We need the body of a control box that stands on a mower's top shelf, over a circuit board. A 2 mm rubber gasket seals its foot on the shelf, with 1.6 mm washers at the screws to limit the squeeze. From the box's middle, four M6 nuts in the shelf sit 99 mm to each side and 80 mm to front and rear. Neighbours leave 115 mm to each side, and a guard tube crosses the front edge 228 mm up. Two flat 2 mm end plates will be welded on, with outer faces 220 mm apart. The board's plugs reach 21 mm above the cover's foot and need room for their cables. The top carries an emergency stop with a 60 mm head, 48 mm tall, and a key switch with a 32 mm collar; both fit 22 mm panel holes and reach 47 mm below the top face. Gloved hands use them. Rain and vibration. 80 a year.

A channel with feet gives walls, top and flanges from one 2 mm S235 blank and four bends, with no seam on the top. The end plates close it, so the channel is 216 mm long.

It is 170 mm wide outside, with a 24 mm flange along each side. The flanges hold the 6.6 mm holes at 99 mm and end at 109, inside the neighbours.

Height follows from the switches: 120 mm, less 47 for them and 21 for the plugs, leaves 52 mm for cables. The stop's head then ends 60 mm lower than the guard tube, which crosses further forward, so a hand reaches it.

The two 22.5 mm holes are 60 mm apart, so 14 mm stays free between the stop's head and the key switch's collar. The box is coated after welding.

The part in CadQuery (millimetres):

```python
"""Control cover."""

import cadquery as cq

SIDES = (1, -1)  # left, right
CLEAR = {3: 3.2, 6: 6.6, 8: 9, 10: 11, 12: 13.5, 16: 17.5}
PANEL_BEND = 2
BOX = (170, 220, 120)
BOX_T = 2
BOX_FOOT = 24
BOX_SCREWS = [(s * (BOX[0] / 2 + 14), y) for s in SIDES for y in (-80, 80)]
STOP_AT, KEY_AT, STOP_HOLE = (58, 20), (0, 35), 22.5  # 22 mm panel holes, IEC 60947-5-1

x, y, top = BOX[0] / 2, BOX[1] / 2, BOX[2]
outside = [(x + BOX_FOOT, BOX_T), (x, BOX_T), (x, top), (-x, top), (-x, BOX_T), (-x - BOX_FOOT, BOX_T)]
inside = [
    (-x - BOX_FOOT, 0),
    (-x + BOX_T, 0),
    (-x + BOX_T, top - BOX_T),
    (x - BOX_T, top - BOX_T),
    (x - BOX_T, 0),
    (x + BOX_FOOT, 0),
]

cover = cq.Workplane("XZ").polyline(outside + inside).close().extrude(y - BOX_T, both=True)

# inside of the bends, then outside
cover = (
    cover.edges("|Y")
    .filter(lambda e: abs(e.Center().x) < x + 1 and 1 < e.Center().z < top - 1)
    .fillet(PANEL_BEND)
)
cover = (
    cover.edges("|Y")
    .filter(lambda e: abs(e.Center().x) < x + 1 and (e.Center().z < 1 or e.Center().z > top - 1))
    .filter(lambda e: abs(e.Center().x) > x - BOX_T - 1)
    .fillet(PANEL_BEND + BOX_T)
)

result = (
    cover.copyWorkplane(cq.Workplane("XY", origin=(0, 0, top)))
    .pushPoints(BOX_SCREWS)
    .hole(CLEAR[6])
    .pushPoints([STOP_AT, KEY_AT])
    .hole(STOP_HOLE)
)
```
